A cabinet door with a quarter-turn lock needs something for its tongue to catch behind. Taking the steel floor's top and the door's inner face as datums, the lock's axis is 65 mm up; locked, the 16 mm wide tongue hangs down to 23 mm above the floor, with its front face 15 mm behind the door. Unlocked, it lies level, its lower edge 57 mm up, and has to pass over as the door swings. Someone may pull at the locked door with 200 N. The cabinet is indoors, and 150 are built a year.

The catch has to stand between door and tongue, reach above the tongue's tip and stay below the tongue when it lies level. An upright leaf on a foot does that, so I laser cut a rectangle from 3 mm DC01, bend it once into an L and weld it to the floor.

- **Height:** 33 mm. It overlaps the hanging tongue by 10 mm and stays 24 mm below the level one.
- **Place:** the leaf's back is 14.2 mm behind the door, 0.8 mm ahead of the tongue. The lock turns freely, and the door has little rattle.
- **Width:** 40 mm, so the 16 mm tongue still catches if the door hangs a little to one side.
- **Strength:** 200 N at the top edge strains the steel most where the bend runs into the foot, 31.5 mm below. That gives 200 × 31.5 / (40 × 3² / 6) = 105 MPa, below the 140 MPa at which DC01 may start to yield.

The foot points away from the door, behind the leaf. The pull tends to lift its far end, so that end must be welded down.

CAD program (build123d, mm):

```python
"""Lock keep, in the cabinet's frame: the floor's top is at z = 2, the door's inner face at y = -1.8, and y runs into the cabinet."""

from build123d import *

SHEET = 2
DOOR_LOCK = (478, 67)


def outline(points, plane=Plane.XY):
    """A closed sketch. A third number at a corner rounds it, or chamfers it if negative."""
    flat = [p[:2] for p in points]
    turn = sum(a[0] * b[1] - b[0] * a[1] for a, b in zip(flat, flat[1:] + flat[:1]))
    with BuildSketch(plane) as sketch:
        Polygon(*(flat if turn > 0 else flat[::-1]), align=None)
        for x, y, size in (p for p in points if len(p) > 2 and p[2]):
            corner = sketch.vertices().sort_by_distance((x, y, 0))[0]
            fillet(corner, size) if size > 0 else chamfer(corner, -size)
    return sketch.sketch


def shifted(points, by, closed=False):
    """A polyline moved to its left."""
    out = []
    for k, p in enumerate(points):
        runs = [(points[i - 1], points[i % len(points)]) for i in (k, k + 1) if closed or 0 < i < len(points)]
        left = [Vector(a[1] - b[1], b[0] - a[0]).normalized() for a, b in runs]
        move = (left[0] + left[-1]) * (by / (1 + left[0].dot(left[-1])))
        out.append((p[0] + move.X, p[1] + move.Y))
    return out


def bent_section(points, t, r, plane):
    """The section of a bent strip whose metal lies left of the points; r is the inner radius."""
    left = [0, *(1 if (b[0] - a[0]) * (c[1] - b[1]) > (b[1] - a[1]) * (c[0] - b[0]) else -1 for a, b, c in zip(points, points[1:], points[2:])), 0]
    radius = lambda turn: turn and (r + t if turn > 0 else r)
    return outline([(*p, radius(s)) for p, s in zip(points, left)] + [(*p, radius(-s)) for p, s in zip(shifted(points, t), left)][::-1], plane)


with BuildPart() as keep:
    extrude(bent_section([(9.4, DOOR_LOCK[1] - 32), (9.4, SHEET), (38, SHEET)], 3, 3, Plane.YZ.offset(DOOR_LOCK[0] - 20)), 40)

result = keep.part
```
